The hub joins a crawler's rubber tyre to its drive flange.
- Datum: the flange's seat, 52 mm in diameter. From it stand a pilot of 24.94, 14 long, and two 6 mm pins on a 40 circle, 6 long. An M6 screw clamps the hub with 6 kN.
- The tyre reaches from 15.5 inboard to 31.5 outboard. It is cured onto the hub: 150 diameter over the inboard 12 mm, then narrowing to 124.
- A steel disc, 128 x 3 mm with a 12 mm centre hole, covers the outboard face, with eight M4 screws on a 112 circle.
- A fixed seal housing of 62 diameter, with its screw heads, reaches to 12.5 inboard of the datum, and its nose of 36 diameter to 7. Behind it, the crawler's flat side stands 19.5 inboard of the datum and covers the wheel's back out to a radius of 74.
- Torque 21 N m. Sewage; it is hosed clean. Mass counts.
- Needed: 240 a year.

Low mass and a true-running seat decide this part. I turn it from 6061, mill its lightening ring, drill it and anodise it.

A recess of 136 mm on the inboard side swallows the seal housing and leaves a 7 mm rim under the tyre. In its floor, a 25 mm bore takes the pilot, and two 6.1 mm holes take the pins. The bore is 14.5 mm deep, so the hub seats on the flange's face and not on the pilot's end.

A ring between radii 28 and 50 is cut 25 mm deep. It saves π x (50² - 28²) x 25 mm³, or 0.36 kg a wheel, and leaves a 6.5 mm web. It opens inboard. With the wheel on, only 4 mm are free between the hub's rim and the crawler's side, so a hose hardly reaches the ring and dirt gathers in it. To clean it, undo the clamping screw, take the wheel off and hose it from behind.

Outboard, a boss of 12.05 mm presses into the disc's hole and ends flush with the disc. The clamping screw therefore bears on the solid hub. Eight M4 threads hold the disc.

The part in CadQuery (millimetres):

```python
"""Hub. z runs outboard from the tyre's inboard edge; the datum, the flange's seat, is at z = 15.5."""

import math
import cadquery as cq

PITCH = {3: 0.5, 4: 0.7, 5: 0.8, 6: 1, 8: 1.25}
CLEAR = {3: 3.4, 4: 4.5, 5: 5.5, 6: 6.6}
LEAD = 0.5  # lead-in chamfer
FLANGE_Y = 96.5
FLANGE_T = 6
PILOT_D = 25
PILOT_L = 14
DRIVE_PCD = 40
DRIVE_PIN = 6
DRIVE_PIN_L = 12
WHEEL_Y = 87
SEAT_Z = FLANGE_Y + FLANGE_T - WHEEL_Y
DISC_T = 3.04
LARGE = dict(width=47, hub=(75, 62), recess=68, screw=4, screw_r=56, tap=8.5, room=(28, 50, 25))
HUB_LAND, DISC_SCREWS, DISC_BORE, PRESS = 12, 8, 12, 0.05


def circle_of(radius, count, start=0):
    return [(radius * math.cos(a), radius * math.sin(a)) for a in (math.radians(start + 360 * k / count) for k in range(count))]


DRIVE_PINS = circle_of(DRIVE_PCD / 2, 2)
PILOT_FLOOR = SEAT_Z + PILOT_L + 0.5
DRIVE_HOLE = (DRIVE_PIN + 0.1, DRIVE_PIN_L - FLANGE_T + 1)


def hub_rim(wheel):
    inner, outer = wheel["hub"]
    return [(inner, 0), (inner, HUB_LAND), (outer, wheel["width"] - 2), (outer, wheel["width"])]


def hub_profile(wheel):
    pilot, hole, boss, top = PILOT_D / 2, CLEAR[6] / 2, (DISC_BORE + PRESS) / 2, wheel["width"] + DISC_T
    return [(wheel["recess"], 0), *hub_rim(wheel), (boss, wheel["width"]), (boss, top - LEAD), (boss - LEAD, top), (hole, top), (hole, PILOT_FLOOR), (pilot, PILOT_FLOOR), (pilot, SEAT_Z + LEAD), (pilot + LEAD, SEAT_Z),
            (wheel["recess"] - 6, SEAT_Z), (wheel["recess"], SEAT_Z - 6)]


def disc_holes(wheel):
    return circle_of(wheel["screw_r"], DISC_SCREWS, 180 / DISC_SCREWS)


wheel = LARGE

hub = cq.Workplane("XZ").polyline(hub_profile(wheel)).close().revolve(360, (0, 0), (0, 1))

# lightened from the inner side, which a hose reaches once the wheel is off
inner, outer, depth = wheel["room"]
hub = hub.cut(cq.Workplane("XY", origin=(0, 0, SEAT_Z)).circle(outer).circle(inner).extrude(depth))

screw, tap = wheel["screw"], wheel["tap"]
hub = (
    hub.copyWorkplane(cq.Workplane("XY", origin=(0, 0, wheel["width"])))
    .pushPoints(disc_holes(wheel))
    .hole(screw, tap)
    .pushPoints(disc_holes(wheel))
    .hole(screw - PITCH[screw], tap + 2 * PITCH[screw])
)

drive_d, drive_depth = DRIVE_HOLE
seat = cq.Plane(origin=(0, 0, SEAT_Z), xDir=(1, 0, 0), normal=(0, 0, -1))
hub = (
    hub.copyWorkplane(cq.Workplane(seat))
    .pushPoints(DRIVE_PINS)
    .cskHole(drive_d, drive_d + 2 * 0.3, 90, drive_depth)
)

result = hub
```
